A running robot's shank is split on its middle plane; this is the left one's outer half. Origin: knee axis on that plane; x outward, y forward, z up, in mm.

- Knee pin 15 at (y 0, z 0); bearing ring from x 13. The knee bends back 130°; its rod stays parallel to the thigh.
- Knee rod's pin 14 × 20.5 at (15.2, 32.6); rod eye 10 thick.
- Ankle drive at (16, −69), output inward, front face at x 15.5: body 64, bearing 51 standing 2 proud, eight M3 on 58. Its crank sweeps radius 31; seal its 44 hub.
- A rod 6 thick joins crank and foot, 24 ahead of their axes.
- Ankle at (0, −270): bearing 19 × 6 from x 9; foot swings ±45°. Its rib is 15 thick, with radius 11 round the ankle and 7 round the rod's pin; that pin has a 12 mm clip and reaches x 9.9.
- Inner half: 4 mm dowels at (2, −23), (2, −168); M3 at (17, −21), (−17, −99), (−11, −168), (−8, −233).
- Both halves share 9.9 kN from the knee rod, 4.6 from the ankle rod, 0.9 from the foot.
- Road grit; 500 a year.

Apart from the drive's bore, everything inside this half faces the split, so I mill it from 7075 with the pockets, crank room and ankle seat cut from that side. No die is worth buying for 500.

The drive sits in a barrel of 37 mm radius, which leaves 4.8 mm round its 64.4 mm bore. A 6 mm flange centres the bearing, takes the eight screws from inside, and has a rebate for a seal on the crank's hub.

Below the barrel the flank falls away to about 17 mm at the ankle, and stepped pockets follow it. The ankle bearing's seat opens toward the foot. At worst it carries (4.6 + 0.9) / 2 = 2.75 kN, or 2,750 / (19 × 6) = 24 MPa.

The tongue is 12 mm thick, with a 20 mm boss that reaches the knee bearing's ring at 13. A slot of 5.5 mm takes half of the rod's eye. A 2 mm hood covers the ankle rod's upper part against grit. The foot's room allows 3° past its swing, so that the cheek becomes the stop.

CAD program (build123d, mm):

```python
"""Left shank body. The right one is built with x outward, then mirrored: in the result x points inward, and this half lies at negative x."""

import functools
import math
from dataclasses import dataclass, replace
from build123d import *

SHANK = 270
RANGES = {"hip yaw": (-40, 40), "hip roll": (-20, 35), "hip pitch": (-45, 110), "knee": (0, 130), "ankle": (-45, 45),
          "shoulder pitch": (-150, 150), "shoulder roll": (-10, 120), "arm yaw": (-90, 90), "elbow": (0, 120)}  # from standing straight; one hip yaws fully inward only while the other yaws outward
LEAD_IN = 0.4
TIGHT = 0.02  # seats of pressed pins and pivot bearings are reamed or bored so much under; a wrapped bush is so much over its H7 seat
RUNNING = 0.02  # f7: what runs in a bush or slides in a ring is so much under
EASY = 0.03  # E7: holes that a pin slides into are reamed so much over
FLOAT = 0.2  # end play of the front rotor bearing
ROOM = 0.4  # round a drive in its sleeve, on the diameter
GAP = 0.5  # between faces that turn against each other
CLEARANCE = {2.5: 2.9, 3: 3.4, 4: 4.5, 5: 5.5, 6: 6.6}
COUNTERBORE = {3: 6, 4: 7.5, 5: 9, 6: 11}
BEARINGS = {"692": (2, 3.2, 6, 3), "685": (5, 6.9, 11, 5), "686": (6, 8.2, 13, 5), "698": (8, 11.5, 19, 6), "NJ202": (15, 21.9, 35, 11), "GE10": (10, 15, 19, 6)}  # bore, inner ring, outside, width


@dataclass(frozen=True)
class Plug:
    name: str
    length: float  # of its body, from the socket's mouth
    height: float
    amperes: int  # lasting; twice that in pulses
    grams: float
    latch: str = ""

    lead = property(lambda p: PLUG_FLOOR + p.height / 2)  # height of the cables over the board


@dataclass(frozen=True)
class Stage:
    name: str
    sun: int  # teeth
    face: float  # width of the planets
    pin: float  # the planets' pins; those of the output stage run on through the carrier as its dowels
    planets: int = 3


@dataclass(frozen=True)
class Drive:
    name: str
    family: str  # whose rotor hub, board and cover it takes
    gears: str  # whose gears and motor winding it takes
    outside: float
    length: float  # of the housing
    module: float
    ring: int  # teeth of the one ring gear in which all stages run
    stages: tuple  # from the output back to the motor
    roller: tuple  # crossed roller bearing: bore, outside, width
    proud: float  # that bearing stands out of the housing, as the pilot for the link
    lip: float  # the carrier's shoulder behind that bearing
    ring_seat: float  # narrower than the bearing's, so that the ring gear passes it
    balls: tuple  # the rotor's sealed bearings: in the housing's wall, and in the carrier
    hexagon: tuple  # the sun shaft's end: across flats, length
    stator: tuple  # outside, bore, stack, slots
    drum: float  # seat of the magnet ring
    cover: tuple  # rim height, whole height, diameter of the crown
    window: tuple  # for the plugs: width, from this radius outward
    cover_screws: tuple  # count, circle
    seat: float  # thickness of the link's flange
    seat_screws: tuple  # count, circle, thread, length
    output_screws: tuple  # angles, circle, thread, grip
    plug: Plug
    pockets: tuple = ()  # between the housing's screws: width, half length

    def planet(self, k):
        return (self.ring - self.stages[k].sun) // 2

    def orbit(self, k=0):
        return self.module * (self.ring + self.stages[k].sun) / 4

    def disc_back(self, k):
        """Of the carrier of a stage behind the output's."""
        return self.gear_back - END_PLAY - k * DISC - (k - 1) * PLANET_ROOM

    def planet_back(self, k):
        return self.disc_back(k) - (PLANET_ROOM + self.stages[k].face) / 2 if k else self.gear_back

    first = property(lambda d: len(d.stages) - 1)  # the motor's own stage
    pin = property(lambda d: d.stages[0].pin)
    open_bearing = property(lambda d: d.roller[2] == 5)  # the slimmest have no seals of their own
    nose = property(lambda d: d.proud + PILOT)
    roller_back = property(lambda d: d.proud - d.roller[2])
    key_floor = property(lambda d: d.roller_back - RING_KEY[1] - 0.2)
    carrier_back = property(lambda d: d.roller_back - d.lip)
    gear_front = property(lambda d: d.carrier_back - GAP)
    gear_back = property(lambda d: d.gear_front - d.stages[0].face)
    ring_back = property(lambda d: d.planet_back(d.first))
    wall_front = property(lambda d: d.disc_back(d.first) - PLANET_ROOM)
    wall_back = property(lambda d: d.stack_front + END_TURNS + GAP)
    boss = property(lambda d: BEARINGS[d.balls[0]][2] / 2 + 1.5)  # radius round the rear rotor bearing
    pin_length = property(lambda d: 2 * round((d.nose + DOWEL - d.gear_back) / 2))
    back = property(lambda d: -d.length)
    board_front = property(lambda d: d.back + BOARD)
    stack_back = property(lambda d: d.board_front + BOARD_GAP + END_TURNS)
    stack_front = property(lambda d: d.stack_back + d.stator[2])
    hub_floor = property(lambda d: d.stack_back + (1 + BEARINGS[SPINDLE_BEARING][3] if d.family == "Small" else GAP))
    shaft = property(lambda d: BEARINGS[d.balls[0]][0])
    shaft_tip = property(lambda d: d.carrier_back + BEARINGS[d.balls[1]][3] - GAP)
    shaft_end = property(lambda d: d.hub_floor + GAP * (d.family == "Small"))
    shaft_bore = property(lambda d: SPINDLE + (0.5 if d.family == "Small" else 1))
    spindle = property(lambda d: round(d.nose - GAP - d.stack_back + OUTPUT_MAGNET[1], 1))
    board = property(lambda d: d.stator[0] + 2)
    room = property(lambda d: d.board / 2 - (1.5 if d.family == "Medium" else 2.1))  # in the cover's foot
    bridges = property(lambda d: d.board / 2 - (7.7 if d.family == "Small" else 13.1))  # radius of the transistors
    socket = property(lambda d: d.window[0] - 3)
    post = property(lambda d: 1.6 if d.family == "Small" else 3)  # holes for the socket's power pins
    post_row = property(lambda d: 5 if d.family == "Small" else 3)  # from the socket's back
    lamp = property(lambda d: (-20, 21) if d.family == "Large" else (8, 0))
    socket_height = property(lambda d: 5.5 if d.family == "Small" else 7.5)


PILOT = 2
DOWEL = 4
END_TURNS = 2
BOARD = 1.6
BOARD_GAP = 2.4
END_PLAY = 0.3
DISC = 2.5
PLANET_BUSH = (1.5, 4)
PLANET_ROOM = PLANET_BUSH[1] + FLOAT
ARM_PLUG = Plug("Small drive plug", 22, 6.6, 10, 3, "side latches")
SMALL = Drive("Small", "Small", "Small", 60, 43, 0.4, 90, (Stage("output", 24, 8, 4), Stage("first", 24, 3, 4)), (30, 41, 5), 2, 1, 40.6, ("686", "685"), (5, 5),  # 22.6 to 1
              (47, 31, 13, 18), 26, (3, 7.5, 45), (16, 11), (4, 54), 6, (6, 50, 3, 10), ((60, 180, 300), 21, 4, 3), ARM_PLUG, (5.5, 6))
ANKLE = replace(SMALL, name="Ankle", gears="Ankle", length=50.5, module=0.5, stages=(Stage("output", 30, 9, 6, 5), Stage("middle", 30, 3, 4, 4), Stage("first", 18, 3, 4)),  # 96 to 1
                roller=(40, 51, 5), ring_seat=50.6, seat_screws=(8, 58, 3, 10), output_screws=((36, 108, 180, 252, 324), 30, 4, 3), pockets=())
ANKLE_NOSE = (64, 30)  # its housing is wider round the gears, inside the calf: diameter, length
SPINDLE, SPINDLE_BEARING = 2, "692"  # it brings the output's angle to the board; in the small sizes its free end runs in the rotor hub
OUTPUT_MAGNET = (5, 2.5)
X_REBATE = (1.6, 2.2)
RING_KEY = (4, 6)  # round keys, bonded between ring gear and housing: diameter, length
PLUG_FLOOR = 1.9
KNEE_SLOT = 13
SHANK_EDGE = 7
KNEE_BEARING = "NJ202"
ANKLE_BEARING = "GE10"
KNEE_BOSS = 20
OVERTRAVEL = 3  # knee and ankle meet solid stops at most so far past their ranges, before a rod touches or passes dead centre
KNEE_CRANK, KNEE_LEAD = 36, 25  # crank and lever: radius, and angle ahead of the leg's line
TONGUE_R = 17  # round the knee pin
KNEE_ROD = (10, 10, 11, 14, 8)  # thickness of its eyes, width, eye radius, pin, thickness of its shank
CALF, CALF_R, CALF_IN, CALF_OUT, CRANK_ROOM = (16, -69), 37, -33, 47, 32.5  # the ankle drive's barrel
SHANK_FLANKS = {1: [(28, 62), (37, 45), (46, 35.5), (60, 29.5), (80, 25), (110, 21.5), (160, 19), (230, 16)],
                -1: [(26, 44), (36, 31), (46, 26.5), (60, 24.5), (80, 22.5), (110, 20.5), (160, 18.5), (230, 16)]}  # they fall away all round the barrel: (radius, half width)
ANKLE_FACE, ANKLE_SLOT, ANKLE_R = 15.5, 9, 17
SHANK_OUTLINE = [(*CALF, CALF_R), (6, -80, 33), (-416, -225, -400), (0, -SHANK, ANKLE_R)]
SHANK_SCREWS, TONGUE_SCREW, SHANK_DOWELS = [(-17, -99), (-11, -168), (-8, -233)], (17, -21), [(2, -23), (2, -168)]
SHANK_POCKETS = [([(-15, -114, 6), (-11, -156, 6), (25, -156, 6), (32, -112, 6)], 18, 18), ([(-15, -114, 6), (-13, -132, 6), (28, -132, 6), (32, -112, 6)], 22, 20),
                 ([(-15, -114, 6), (-14, -119, 6), (30, -119, 6), (32, -112, 6)], 26, 22), ([(-9, -180, 6), (-6, -221, 6), (14, -228, 6), (21, -180, 6)], 16, 16),
                 ([(18, -150, 6), (17, -185, 6)], 16, 16)]  # and their depths in body and cover
ANKLE_CRANK = 24
ANKLE_ROD = (8, 8, 7, 8, 6)
ROD_ROOM, SHIN_HOOD = [(24.5, -80), (10, -255), (31, -255), (44, -80)], (2, -185)  # for the ankle rod; the wall over it: thickness, lower end
E_CLIP = (6, 12, 0.7)
FOOT_HUB, FOOT_EYE, HEEL_BLEND = 11, 7, (-28, -19, -10)  # radii of its rib
CUT, KEEP = Mode.SUBTRACT, Mode.INTERSECT
BASE = (Align.CENTER, Align.CENTER, Align.MIN)
X = Vector(1, 0, 0)
Z = Vector(0, 0, 1)


def polar(radius, angle):
    return radius * math.cos(math.radians(angle)), radius * math.sin(math.radians(angle))


def bolt_circle(count, diameter):
    return [polar(diameter / 2, (k + 0.5) * 360 / count) for k in range(count)]


def facing(origin, z_dir, x_dir=None):
    return Plane(origin, x_dir=x_dir, z_dir=z_dir)


def turned(points, at=Plane.XY, mode=Mode.ADD):
    """Revolves (radius, z) about the plane's normal; a third number chamfers that corner."""
    corners = []
    for before, point, after in zip(points[-1:] + points[:-1], points, points[1:] + points[:1]):
        here = Vector(point[:2])
        corners += [here + (Vector(other[:2]) - here).normalized() * point[2] for other in (before, after)] if len(point) > 2 else [here]
    with BuildSketch(facing(at.origin, -at.y_dir, at.x_dir)) as half:
        Polygon(*corners, align=None)
    revolve(half.sketch, Axis(at.origin, at.z_dir), mode=mode)


def rounds(spots, diameter, z0, z1, at=Plane.XY, mode=Mode.ADD):
    with Locations(at), Locations(*[(x, y, min(z0, z1)) for x, y in spots]):
        Cylinder(diameter / 2, abs(z1 - z0), align=BASE, mode=mode)


def holes(spots, diameter, z0, z1, at=Plane.XY):
    rounds(spots, diameter, z0, z1, at, CUT)


def block(x0, x1, y0, y1, z0, z1, mode=Mode.ADD):
    with Locations(((x0 + x1) / 2, (y0 + y1) / 2, (z0 + z1) / 2)):
        Box(abs(x1 - x0), abs(y1 - y0), abs(z1 - z0), mode=mode)


def wrapped(circles):
    """The face inside a band laid anticlockwise round (x, y, radius); a negative radius is a hollow, 0 a sharp corner."""
    runs = []
    for (ax, ay, ar), (bx, by, br) in zip(circles, circles[1:] + circles[:1]):
        heading = math.atan2(by - ay, bx - ax) - math.asin((br - ar) / math.hypot(bx - ax, by - ay))
        out = Vector(math.sin(heading), -math.cos(heading))
        runs.append((Vector(ax, ay) + out * ar, Vector(bx, by) + out * br))
    edges = []
    for (start, end), (following, _) in zip(runs, runs[1:] + runs[:1]):
        edges.append(Edge.make_line(start, end))
        if (following - end).length > 1e-6:
            edges.append(Edge.make_tangent_arc(end, end - start, following))
    return Face(Wire(edges))


def cornered(points):
    return Face(Wire.make_polygon(points))


def prism(outline, z0, z1, at=Plane.XY, mode=Mode.ADD):
    extrude(at.offset(z0) * outline, z1 - z0, dir=at.z_dir, mode=mode)


def bearing_pilot(d, at):
    """Centres the drive and holds its output bearing in; before an open bearing it has the rebate for a seal."""
    pilot, rebate, floor, lip = d.roller[1] / 2, d.roller[0] / 2 + 2 + X_REBATE[0], d.proud + X_REBATE[1], d.roller[0] / 2 + 2.3
    mouth = [(rebate, d.proud), (rebate, floor), (lip, floor), (lip, d.seat)] if d.open_bearing else [(pilot - 2, d.proud), (pilot - 2, d.seat)]
    turned([(0, 0), (pilot + LEAD_IN, 0), (pilot, LEAD_IN), (pilot, d.proud), *mouth, (0, d.seat)], at, CUT)


def drive_seat(d, at, sleeve=0):
    """In a link's flange: the pilot, the sunk screws, and the sleeve's bore."""
    thread, spots = d.seat_screws[2], bolt_circle(*d.seat_screws[:2])
    bearing_pilot(d, at)
    holes(spots, CLEARANCE[thread], 0, d.seat, at)
    holes(spots, COUNTERBORE[thread], d.seat - thread, d.seat, at)
    if sleeve:
        holes([(0, 0)], (ANKLE_NOSE[0] if d is ANKLE else d.outside) + ROOM, -sleeve, 0, at)


SIDE = Plane.YZ
ANKLE_DRIVE = facing((ANKLE_FACE, *CALF), -X, Z)
KNEE_LEVER = polar(KNEE_CRANK, 90 - KNEE_LEAD)


def handed(right, side):
    with BuildPart() as part:
        add(right if side > 0 else right.mirror(Plane.YZ))
    return part.part


def border(faces):
    edges = [e for f in faces for e in f.edges()]
    return [e for e in edges if sum(e.is_same(other) for other in edges) == 1]


def flank_edges(part, way):
    """The edges between a link's flank, which looks along x, and its rim."""
    return border([f for f in part.faces() if f.normal_at().X * way > 0.3])


def pivot_seat(number, z, start, way):
    """A bearing's seat in a cheek, open toward the slot, and the hole for the pin's head."""
    _, ring, outside, width = BEARINGS[number]
    r, hole = (outside - TIGHT) / 2, (ring + GAP) / 2
    turned([(0, 0), (r + LEAD_IN, 0), (r, LEAD_IN), (r, width), (hole, width), (hole, 40), (0, 40)], facing((way * start, 0, z), X * way), CUT)


def dowel_seats(spots, way, pressed):
    """Both dowels are pressed into a link's body. Its cover has a hole for the first, and for the second a slot that looks at the first and only clocks it."""
    holes(spots if pressed else spots[:1], 4 - TIGHT * pressed, 0, way * 7, SIDE)
    if not pressed:
        first, second = map(Vector, spots)
        ends = [second + (first - second).normalized() * reach for reach in (-1.5, 1.5)]
        prism(wrapped([(end.X, end.Y, (4 + EASY) / 2) for end in ends]), 0, way * 7, SIDE, CUT)


KNEE_ROD_PIN = (KNEE_ROD[3] - RUNNING, 20.5)  # hardened and ground to f7, bonded and shut in between the shank's halves


def shank_half(way):
    """The tapered link, its tongue with the knee's lever, the ankle rod's room and the ankle's cheek."""
    flank, barrel = SHANK_FLANKS[way], facing((0, *CALF), X * way, Z)
    prism(wrapped(SHANK_OUTLINE), 0, way * 70, SIDE)
    with BuildLine() as section:
        Spline(*flank)
        Polyline(flank[-1], (flank[-1][0], -1), (0, -1), (0, flank[0][1]), flank[0])
    with BuildSketch(facing(barrel.origin, -barrel.y_dir, Z)) as half:
        add(Face(section.wire()))
    revolve(half.sketch, Axis(barrel.origin, X), mode=KEEP)
    fillet(flank_edges(BuildPart._get_context(), way), SHANK_EDGE)
    block(CALF_OUT if way > 0 else CALF_IN, way * 70, -80, 80, -150, 0, CUT)
    tongue = [(*KNEE_LEVER, KNEE_ROD[2]), (0, 0, TONGUE_R), (12, -52, 16), (24, -52, 16), (42, -18, -16)]
    prism(wrapped(tongue), 0, way * (KNEE_SLOT - 1), SIDE)
    rounds([(0, 0)], KNEE_BOSS, 0, way * KNEE_SLOT, SIDE)
    clevis = [(-40, 50, 0), (-40, -11, 0), (-13.5, -7, 4), (0, 0, -9.5), (13.5, -7, 4), (50, -11, 0), (50, 50, 0)]  # leaves the knee pin a solid hub to clamp
    prism(wrapped(clevis), 0, way * (KNEE_ROD[0] / 2 + GAP), SIDE, CUT)
    holes([(0, 0)], BEARINGS[KNEE_BEARING][0], 0, way * KNEE_SLOT, SIDE)
    holes([KNEE_LEVER], KNEE_ROD[3], 0, way * (KNEE_ROD_PIN[1] / 2 + 0.6), SIDE)
    holes([KNEE_LEVER], 5, 0, way * KNEE_SLOT, SIDE)  # the pin is captive; a drift gets at it here
    (wall, end), half, ((y0, z0), (y1, z1)) = SHIN_HOOD, ANKLE_ROD[4] / 2 + 1, ROD_ROOM[2:]
    prism(wrapped([(y1 + wall, z1, 0), (ROD_ROOM[0][0], z1, 0), (ROD_ROOM[0][0], end - 12, 0), (33, end - 4, -4), (y0 + wall + (y1 - y0) * (end - z0) / (z1 - z0), end, 0)]), 0, way * (half + wall), SIDE)
    prism(cornered(ROD_ROOM), 0, way * half, SIDE, CUT)
    for pocket, outer, inner in SHANK_POCKETS:
        prism(wrapped(pocket), 0, outer if way > 0 else -inner, SIDE, CUT)
    swing, ankle = RANGES["ankle"][1] + OVERTRAVEL, SIDE.shift_origin((0, 0, -SHANK))
    heel = Vector(HEEL_BLEND[:2]).rotate(Axis.Z, -swing)
    for room in ([(50, -30, 0), (50, 30, 0), (*polar(ANKLE_CRANK, swing), FOOT_EYE), (0, 0, FOOT_HUB)], [(0, 0, FOOT_HUB), (heel.X, heel.Y, HEEL_BLEND[2]), (-60, 0, 0), (-60, -30, 0), (50, -30, 0)]):
        prism(wrapped(room), 0, way * ANKLE_SLOT, ankle, CUT)
    r = E_CLIP[1] / 2 + GAP  # the rod pin's head and clip pass the cheeks
    prism(wrapped([(50, -30, 0), (50, 30, 0), (*polar(ANKLE_CRANK, swing), r), (0, 0, r + 0.1 - ANKLE_CRANK), (*polar(ANKLE_CRANK, -swing), r)]), 0, way * (ANKLE_SLOT + 1.5), ankle, CUT)
    holes([(0, 0)], 2 * FOOT_HUB + 7, 0, way * ANKLE_SLOT, ankle)
    pivot_seat(ANKLE_BEARING, -SHANK, ANKLE_SLOT, way)
    dowel_seats(SHANK_DOWELS, way, pressed=way > 0)


@functools.cache
def make_shank_body(side=1):
    """The outer half, with the barrel round the ankle drive."""
    if side < 0:
        return handed(make_shank_body(), side)
    with BuildPart() as part:
        shank_half(1)
        holes([CALF], 2 * CRANK_ROOM, 0, ANKLE_FACE - ANKLE.seat, SIDE)
        drive_seat(ANKLE, ANKLE_DRIVE, CALF_OUT)
        holes(SHANK_SCREWS, 3, 0, 11, SIDE)
        holes([TONGUE_SCREW], 3, 0, KNEE_SLOT, SIDE)
    return part.part


result = make_shank_body(-1)
```
